One front wall is needed for a combat robot's bolted box, to pass blows from a ram into the structure behind. From the wall's centre (y across, z up), the decks' inner faces lie at z ±127, and corner angles close the sides at y ±360. The angles take M8 bolts at y ±333, z 0 and ±70. Cross angles behind take M6 at y 0 and ±230, z ±103. The ram's own M8 bolts pass at y ±110, z 0. Four 10 mm ribs stand behind at y ±145 and ±175, with M6 threads at z ±55; the 6 mm side plates stand behind at y ±351 to ±357. A 27 kN blow spread along the ram puts about 5 kN on each rib on average. A landing pushes two neighbouring ribs upward with 4 kN each.

The ribs and side plates stand directly behind the ram, so this wall mostly passes pressure through its thickness and can be a flat plate. The landing settles more: each rib's 4 kN goes into two M6 bolts, and 2,000 N on a 6 mm bolt in 6 mm of plate is 56 MPa of bearing pressure.

As a beam on edge, the plate carries 8 kN at y 160 between the corner bolts with about 1,020 N m. Its section modulus is 6 × 254² / 6 = 64,500 mm³, so that is only 16 MPa.

I take 6 mm 6061-T6, laser cut, 719 × 254 mm. That leaves 0.5 mm to the corner angle at each end, while top and bottom edges meet the decks. All 22 holes are plain clearance holes, 9 mm for M8 and 6.6 mm for M6, so the piece is finished when it leaves the laser.

CAD program (FreeCAD, mm):

```python
"""Nose wall, drawn lying flat: the brief's y runs along X and its z along Y. The front face is on Z = 0, and the thickness runs toward +Z, to the rear."""

import FreeCAD as App
import Part
from FreeCAD import Vector

CLEAR = {3: 3.4, 4: 4.5, 5: 5.5, 6: 6.6, 8: 9, 12: 12.5}
GAP = 0.5  # between plates that only lie beside each other
HALF_W, HALF_H = 360, 127
WALL = 3
PLATE = 6
BOLT_Z = 103
CORNER_GAUGE = 30
CORNER_Y = HALF_W + WALL - CORNER_GAUGE
CORNER_Z = (-70, 0, 70)
CROSS_BOLTS_Y = (-230, 0, 230)
RAM_INNER_Y = (-110, 110)
ROLLER_Y = 160
SHOULDER_L = 40
RIB_T = 10
RIB_BOLTS_Z = (-55, 55)
RIBS_Y = [s * ROLLER_Y + a * (SHOULDER_L - RIB_T) / 2 for s in (-1, 1) for a in (-1, 1)]
SIDES = (-1, 1)
LEVELS = (1, -1)


def cylinders(holes):
    return [Part.makeCylinder(d / 2, PLATE + 2, Vector(x, y, -1)) for x, y, d in holes]


RIB_BOLTS = [(y, z) for y in RIBS_Y for z in RIB_BOLTS_Z]
CROSS_BOLTS = [(y, level * BOLT_Z) for level in LEVELS for y in CROSS_BOLTS_Y]
CORNER_BOLTS = [(s * CORNER_Y, z) for s in SIDES for z in CORNER_Z]
own_holes = [(y, 0, CLEAR[8]) for y in RAM_INNER_Y] + [(y, z, CLEAR[6]) for y, z in RIB_BOLTS]

wall = Part.makeBox(2 * (HALF_W - GAP), 2 * HALF_H, PLATE, Vector(-(HALF_W - GAP), -HALF_H, 0))
wall = wall.cut(cylinders([(y, z, CLEAR[8]) for y, z in CORNER_BOLTS] + [(y, z, CLEAR[6]) for y, z in CROSS_BOLTS] + own_holes))

result = wall
Part.show(result)
```
